- Joins the twelve coils of a three-phase stator on its rear end. Datum: shaft axis and the insulator's top face; angles from the x axis, seen from the rear.
- 24 wire tails, 1.18 thick, standing 3.5 above the datum: for each tooth (every 30° from 0°), one at radius 61.3, 7.1° before it, and one at 57.4, 12.5° after it.
- Links are sleeved wire 1.8 thick. Phases must stay apart at 600 V.
- The insulator has gaps at its inner wall, midway between teeth, at radius 44 to 45.6. They narrow from 5.1 at the top to 4.9 at 2 mm and 4.6 at 5 mm down.
- A 3.6 mm temperature sensor ends 4 mm below the datum at radius 51.8, 44.8°; its two leads, 1.4 thick, pass the ring there.
- Carries a phase socket, 18 × 9, centred at (−15, 63.5), with two 3 mm pegs 10 apart, and an 8 mm round sensor socket at (26, 41.5).
- Free height 14 mm; near 140 °C, then resin. 10,000 a year.

The ring has to place 24 tails and two sockets before anything is welded, so one moulding does all of it. PPS-GF40 stands the heat and the resin.

The plate is 2 mm thick, 130 mm outside and 88.8 mm in the bore. Each tail has a 2.2 mm hole, which finds the wire with half a millimetre all round. Inside the tails, walls of 1.2 mm form three channels 2 mm wide, one for each phase, so sleeved links of different phases run apart and only cross above the walls. The walls stand 2.5 mm above the plate.

The channels cover 330 degrees. The open sector from 40 to 70 degrees takes the sensor's hole and the cup for its socket. The phase socket sits on a tab at the rim, with two 3.1 mm holes for its pegs.

Three tongues drop 5 mm into the insulator's gaps. They taper from 4.6 mm wide at the plate to 4.4 at the tip, as the gaps narrow to 4.6 there. They centre the ring, set its angle and guide it on: the tails stand 3.5 mm high, so the tongues are 1.5 mm into the gaps when the holes meet the tails. Tongues of 2 mm would centre only the seated ring, for the tails would reach the plate 1.5 mm before the tongues reached the gaps.

The part in CadQuery (millimetres):

```python
"""Connection ring. It lies on the rear insulator, holds the coils' tails, keeps the links of the phases apart and carries both sockets."""

import math
import cadquery as cq

GROMMET = (26, 41.5)
SHEET_T, SHEETS = 0.5, 84  # the die adds or drops sheets until the pressed stack gauges 42 +-0.25
CORE_L = SHEETS * SHEET_T
TEETH = 12
TOOTH_W = 13.5
HALF_PITCH = 180 / TEETH
LINER_T = 0.25
CAP_T = 4.5
WIRE_D = 1.18
WIRE_PITCH = 1.2
WIRE_BEND = 2.5
COIL_TAIL = 35.5
LAYERS, COIL_OUTER = (11, 10, 8, 8, 3), 60.8  # turns in each layer, stepped back to leave a lane of 3.4 for a needle of 2.8; radius of the first turn
COIL_SIDE = TOOTH_W / 2 + LINER_T + WIRE_D / 2
COIL_END = CORE_L / 2 + CAP_T + WIRE_D / 2
RING_BORE = 88.8
RING_D = 130
RING_T = 2
RING_H = 4.5
CHANNEL_W, CHANNEL_WALL, CHANNEL_FROM, CHANNEL_ARC = 2, 1.2, 70, 330  # one channel a phase; the sector that they leave takes the sensor's socket
TAIL_HOLE = 2.2
SENSOR_HOLE = 4.4
TONGUE_W, TONGUE_TIP_W, TONGUE_L = 4.6, 4.4, 5  # the tails stand 3.5 high, so the tongues are 1.5 into their gaps when the holes meet the tails
PHASE_SOCKET = (18, 8, 9)
PHASE_SOCKET_Y = 59
PHASE_PEG_D, PHASE_PEG_SPACING = 3, 10
SENSOR_SOCKET_D = 8
SOCKET_PLAY = 0.1
POWER_X = 15


def polar(radius, angle):
    return radius * math.cos(math.radians(angle)), radius * math.sin(math.radians(angle))


def turned_by(point, angle):
    c, s = polar(1, angle)
    return point[0] * c - point[1] * s, point[0] * s + point[1] * c


TOOTH_ANGLES = [60 + 2 * HALF_PITCH * k for k in range(TEETH)]  # phases U, V, W, U, ... in turn


def beside_tooth(along, across):
    """A point given along and across a tooth, as it lies in the slot on the x axis."""
    return turned_by((along, across), -HALF_PITCH)


def winding():
    """The wire's way round a tooth as straights (start, end). It moves on to the next turn in the two front bends, and to the next layer at the rear."""
    z, start, runs = COIL_OUTER, -COIL_TAIL, []
    for layer, turns in enumerate(LAYERS):
        end, side, radius = (size + layer * WIRE_PITCH for size in (COIL_END, COIL_SIDE, WIRE_BEND))
        x, y, step = end - radius, side - radius, WIRE_PITCH if layer % 2 else -WIRE_PITCH
        for turn in range(turns):
            climb = WIRE_PITCH if turn == turns - 1 else 0
            runs += [((start, -side, z), (x, -side, z)), ((end, -y, z + step / 2), (end, y, z + step / 2))]
            z, start = z + step, -x
            runs += [((x, side, z), (-x, side, z)), ((-end, y, z), (-end, -y - climb, z))]
    return [*runs[:-2], ((x, side, z), (-COIL_TAIL, side, z))]


COIL_START, COIL_FINISH = winding()[0][0], winding()[-1][1]


def sensor_seat():
    """Midway between the innermost turns of two neighbouring coils' fourth layers, which it touches."""
    along, across = COIL_OUTER - (LAYERS[0] - LAYERS[1] + LAYERS[2]) * WIRE_PITCH, COIL_SIDE + 3 * WIRE_PITCH
    (x0, y0), (x1, y1) = beside_tooth(along + WIRE_PITCH, across), beside_tooth(along, across)
    return turned_by(((x0 + x1) / 2, (y0 - y1) / 2), TOOTH_ANGLES[0] - HALF_PITCH)


def tail_point(coil_number, end):
    """Where a coil's tail stands, as seen from the rear."""
    return turned_by((end[2], end[1]), TOOTH_ANGLES[coil_number])


def channel_radius(phase):
    return RING_BORE / 2 + 0.2 + CHANNEL_WALL + CHANNEL_W / 2 + phase * (CHANNEL_W + CHANNEL_WALL)


width, _, height = PHASE_SOCKET
socket_y = PHASE_SOCKET_Y + height / 2
socket_base = (
    cq.Workplane("XY")
    .center(-POWER_X, socket_y)
    .rect(width, height)
    .extrude(RING_T)
    .edges("|Z")
    .fillet(1.5)
)
part = (
    cq.Workplane("XY")
    .circle(RING_D / 2)
    .circle(RING_BORE / 2)
    .extrude(RING_T)
    .union(socket_base)
    .pushPoints([tail_point(k, end) for k in range(TEETH) for end in (COIL_START, COIL_FINISH)])
    .circle(TAIL_HOLE / 2)
    .cutBlind(RING_T)
    .pushPoints([sensor_seat()])
    .circle(SENSOR_HOLE / 2)
    .cutBlind(RING_T)
    .pushPoints([(-POWER_X + side * PHASE_PEG_SPACING / 2, socket_y) for side in (-1, 1)])
    .circle((PHASE_PEG_D + SOCKET_PLAY) / 2)
    .cutBlind(RING_T)
)

# Walls of the channels
walls = (
    cq.Workplane("XZ")
    .pushPoints([(channel_radius(k) - CHANNEL_W / 2 - CHANNEL_WALL, RING_T) for k in range(4)])
    .rect(CHANNEL_WALL, RING_H - RING_T, centered=False)
    .revolve(CHANNEL_ARC, (0, 0, 0), (0, 1, 0))
    .rotate((0, 0, 0), (0, 0, 1), CHANNEL_FROM)
)

# Cup of the sensor's socket
cup = (SENSOR_SOCKET_D + SOCKET_PLAY) / 2
sensor_cup = (
    cq.Workplane("XZ")
    .polyline([(0, 0), (cup + CHANNEL_WALL, 0), (cup + CHANNEL_WALL - 0.1, RING_H), (cup, RING_H), (cup, RING_T), (0, RING_T)])
    .close()
    .revolve(360, (0, 0, 0), (0, 1, 0))
    .translate((*GROMMET, 0))
)

# Tongues that guide it on, and centre and clock it in the insulator's needle gaps
tongues = (
    cq.Workplane("XY")
    .polarArray(RING_BORE / 2 + CHANNEL_WALL / 2 + 0.2, HALF_PITCH, 360, 3)
    .rect(CHANNEL_WALL, TONGUE_W)
    .extrude(-TONGUE_L, taper=math.degrees(math.atan((TONGUE_W - TONGUE_TIP_W) / 2 / TONGUE_L)))
)

result = part.union(walls).union(sensor_cup).union(tongues)
```
